The pump of our model jet boat needs its impeller. It should move 0.7 l/s of fresh water at 15,000 rpm while asking no more than about 22 W of the motor. A start puts 0.05 N·m on it.

Take the aft face of the shaft's rear bush as zero and measure aft. The casing's bore is 18.8 mm. The 2 mm shaft ends at 16 mm, and has a flat 0.2 mm deep and 4 mm long centred at 7.5 mm. Fixed guide vanes round a 10 mm hub start at 19 mm. A fin above and below the shaft ends on a 45 degree line, from 3 mm radius at zero out to the casing.

At assembly the impeller also pushes the 3 mm bush home, flush with its 5.6 mm housing, and is then drawn back 0.5 mm. Guests will break some, so it must be easy to replace.

Three blades with a pitch of 18 mm move 250 x 18 x 0.8 = 3,600 mm/s at 15,000 rpm and a fifth of slip. Through the 199 mm² between casing and hub that is 0.7 l/s. A coarser pitch would overrun the 22 W.

The blades are 18 mm across, which leaves 0.4 mm at the tips, and 7 mm long at the aft end, well behind the fins. They thicken from about 1.3 mm at the tip to 1.6 mm at the root.

The hub is 10 mm across to match the guide vanes and 17.5 mm long. Its front rounds down to a 4.6 mm nose, which pushes the bush without touching the fins. The 2.05 mm bore is blind, so the shaft's end stays covered. Two M2 grub screws form their threads in 1.6 mm holes, one on the flat and one opposite.

It is printed solid in PLA on its aft face, so a spare needs no mould. The blades' undersides rise from the plate at only 18 degrees at the tip and 30 at the hub, so they are printed on supports, which are broken out afterwards. The bore is drilled to size.

The part in CadQuery (millimetres):

```python
"""Impeller. Origin on its own aft face, 18 mm aft of the brief's zero; z aft.

SHAFT_FRONT, WET_BUSH_X and IMPELLER_X are measured from the boat's transom, 19 mm aft of the brief's zero.
The wet bush is the shaft's rear bush.
"""

import math

import cadquery as cq

M2 = 2
M2_PILOT = 1.6
IMPELLER_D = 18
SHAFT_LENGTH = 100
SHAFT_FRONT = -103
HUB_BORE = 2.05
BUSH_MOUTH = 0.1
WET_BUSH_X = -19
HUB_D, HUB_NOSE_D, IMPELLER_X = 10, 4.6, -1  # aft face
NOSE_GAP = 0.5  # the hub runs this far behind the wet bush, which its nose seats
HUB_LENGTH = IMPELLER_X - WET_BUSH_X - NOSE_GAP
BLADES, BLADE_PITCH, BLADE_LENGTH, BLADE_ARC, BLADE_LAND = 3, 18, 7, 27, 10  # a fine pitch keeps the motor cool; the last two are angles
HUB_DEPTH = SHAFT_FRONT + SHAFT_LENGTH - IMPELLER_X + HUB_LENGTH
IMPELLER_GRUB = 10.5  # from the aft face


def polar(r, angle):
    """The point at radius r and angle in degrees."""
    return r * math.cos(math.radians(angle)), r * math.sin(math.radians(angle))


nose, shoulder = (HUB_NOSE_D / 2, -HUB_LENGTH), (HUB_D / 2, -IMPELLER_GRUB - M2)
impeller = (
    cq.Workplane("XZ")
    .moveTo(*nose)
    .lineTo(0, -HUB_LENGTH)
    .lineTo(0, 0)
    .lineTo(HUB_D / 2, 0)
    .lineTo(*shoulder)
    .tangentArcPoint(nose, relative=False)
    .close()
    .revolve(360, (0, 0, 0), (0, 1, 0))
)

tip, root = IMPELLER_D / 2, HUB_D / 2 - 0.5
wrap = 360 * BLADE_LENGTH / BLADE_PITCH
twisted = (
    cq.Workplane("XY")
    .moveTo(*polar(tip, 0))
    .threePointArc(polar(tip, BLADE_ARC / 2), polar(tip, BLADE_ARC))
    .lineTo(*polar(root, 1.25 * BLADE_ARC))
    .threePointArc(polar(root, BLADE_ARC / 2), polar(root, -BLADE_ARC / 4))
    .close()
    .twistExtrude(-BLADE_LENGTH, -wrap)
)
# a land on the trailing and the leading edge
first, last = BLADE_LAND, wrap + BLADE_ARC - BLADE_LAND
sector = (
    cq.Workplane("XY")
    .polyline([(0, 0)] + [polar(IMPELLER_D, a) for a in (first, (first + last) / 2, last)])
    .close()
    .extrude(2 * BLADE_LENGTH, both=True)
)
blade = twisted.intersect(sector)
for i in range(BLADES):
    impeller = impeller.union(blade.rotate((0, 0, 0), (0, 0, 1), i * 360 / BLADES))

# a small lead-in leaves the nose a face for the bush
bore = (
    cq.Workplane("XZ", origin=(0, 0, -HUB_LENGTH))
    .polyline(
        [
            (0, 0),
            (HUB_BORE / 2 + BUSH_MOUTH, 0),
            (HUB_BORE / 2, BUSH_MOUTH),
            (HUB_BORE / 2, HUB_DEPTH),
            (0, HUB_DEPTH),
        ]
    )
    .close()
    .revolve(360, (0, 0, 0), (0, 1, 0))
)
grub = cq.Workplane("XZ", origin=(0, 0, -IMPELLER_GRUB)).circle(M2_PILOT / 2).extrude(HUB_D, both=True)

result = impeller.cut(bore).cut(grub)
```
